The upright front of a driverless tug's electrical bay. It holds lamps and sockets and gives the control panel's front edge something to screw to.

Positions are across from the centre line (left positive) and up from the ground; the front face lies 70 behind the bumper's face.
- Side walls: 176 each side. Bay floor: top at 108, butting against this part from behind.
- Bumper cover: top at 92, 3 thick.
- Panel: 2 thick, upper face rising rearward at 10° from height 187; M4 screws at ±127, 13 up the slope.
- Scanner: 66 wide, heights 108 to 163, passes through. A visor sits over it at 164.
- Lamps: 22 mm barrels, 54 mm heads, at ±146, height 130.
- M8 socket at +67, height 130.
- Aerial lead, 3 mm, at height 172.
- The bay needs air.

200 a year, indoors.

One sheet with one bend does both jobs, so I use 3 mm S235, laser cut and folded. The upright face reaches down to 89, level with the underside of the bumper cover, so it stands behind the cover's whole edge. The flange runs back 22 mm at the panel's 10°, set 2 mm low so that the panel lies on it. Two 5.4 mm holes take M4 clinch nuts, because 3 mm is thin for a thread that is opened at every service.

The scanner's window is 68 wide, 1 mm clear each side, and ends at 164 under the visor. The lamps have 22.3 mm holes. A 30 × 6 vent lies over each lamp at height 167, 7 mm above the lamp's head. The M8 socket gets 8.3 mm and the aerial lead 6.6. The holes in and near the flange are made after folding, in a jig, so that the bend can't shift them.

The model, in build123d:

```python
"""Fascia."""

import math
from build123d import *

THIN = 2
SKIN = 3
WALL = 4
PLATE = 8
LASER_PLAY = 0.3
CLINCH_HOLE = 5.4
HALF = 180
INNER = HALF - WALL
LIP_Z, FASCIA_Y, FASCIA_Z = 92, 70, 187
PANEL_SLOPE = 10
FLOOR_Z = 100
FLOOR_TOP = FLOOR_Z + PLATE
LAMP_X = 146
LAMP_Z = 130
VENT_Z, VENT = 167, (30, 6)  # a slot over each lamp airs the electrical bay
SERVICE_AT, SERVICE_THREAD = (67, 130), 8  # the scanner's set-up socket
SCANNER_D = 66
SCANNER_H = 55
VISOR_Z = FLOOR_TOP + SCANNER_H + 1
COAX_Z = 172
COAX_D = 6.6
PANEL_HOLE = 22.3
PANEL_SCREWS = [(x, 13) for x in (-127, 127)]
LEFT = (1, 0, 0)
AFT = (0, 1, 0)
HUNG = (Align.CENTER, Align.CENTER, Align.MAX)


def sin(degrees):
    return math.sin(math.radians(degrees))


def cos(degrees):
    return math.cos(math.radians(degrees))


def facing(origin, way, across=None):
    """A plane at origin whose z points that way."""
    return Plane(origin, x_dir=across or (AFT if way[0] else LEFT), z_dir=way)


PANEL = facing((0, FASCIA_Y, FASCIA_Z), (0, -sin(PANEL_SLOPE), cos(PANEL_SLOPE)))


def profile(plane, up, down=0):
    """The y and z of a place on a sloping face."""
    p = plane.from_local_coords((0, up, -down))
    return p.Y, p.Z


def folded(points, t):
    """The section of a bent sheet: one skin runs through the points, and the metal lies to its left."""
    skin = [Vector(*p) for p in points]
    ways = [(b - a).normalized() for a, b in zip(skin, skin[1:])]
    left = [Vector(-w.Y, w.X) for w in ways]
    back = [skin[0] + left[0] * t, *(p + (a + b) * (t / (1 + a.dot(b))) for p, a, b in zip(skin[1:-1], left, left[1:])), skin[-1] + left[-1] * t]
    face = Face(Wire.make_polygon(skin + back[::-1]))
    for k in range(1, len(skin) - 1):
        outer, inner = (skin[k], back[k]) if ways[k - 1].cross(ways[k]).Z > 0 else (back[k], skin[k])
        for corner, radius in ((outer, 2 * t), (inner, t)):
            face = face.fillet_2d(radius, [face.vertices().sort_by_distance(corner)[0]])
    return face


def pierce(plane, places, d, depth):
    """Round holes into the part at hand, down from a plane."""
    with Locations(plane), Locations(*places):
        Cylinder(d / 2, depth, align=HUNG, mode=Mode.SUBTRACT)


with BuildPart() as fascia:
    with BuildSketch(Plane.YZ):
        add(folded([profile(PANEL, 22, THIN), (FASCIA_Y, FASCIA_Z - THIN / cos(PANEL_SLOPE)), (FASCIA_Y, LIP_Z - SKIN)], SKIN))
    extrude(amount=INNER, both=True)
    front = Plane.XZ.offset(-FASCIA_Y)
    with BuildSketch(front):
        with Locations((0, (FLOOR_TOP + VISOR_Z) / 2 - 0.25)):
            Rectangle(SCANNER_D + 2, VISOR_Z - FLOOR_TOP + 0.5)
        with Locations((-LAMP_X, VENT_Z), (LAMP_X, VENT_Z)):
            RectangleRounded(*VENT, 1.5)
    extrude(amount=-SKIN, mode=Mode.SUBTRACT)
    pierce(front, [(-LAMP_X, LAMP_Z), (LAMP_X, LAMP_Z)], PANEL_HOLE, SKIN)
    pierce(front, [(0, COAX_Z)], COAX_D, SKIN)
    pierce(front, [SERVICE_AT], SERVICE_THREAD + LASER_PLAY, SKIN)
    pierce(PANEL.offset(-THIN), PANEL_SCREWS, CLINCH_HOLE, SKIN)

result = fascia.part
```
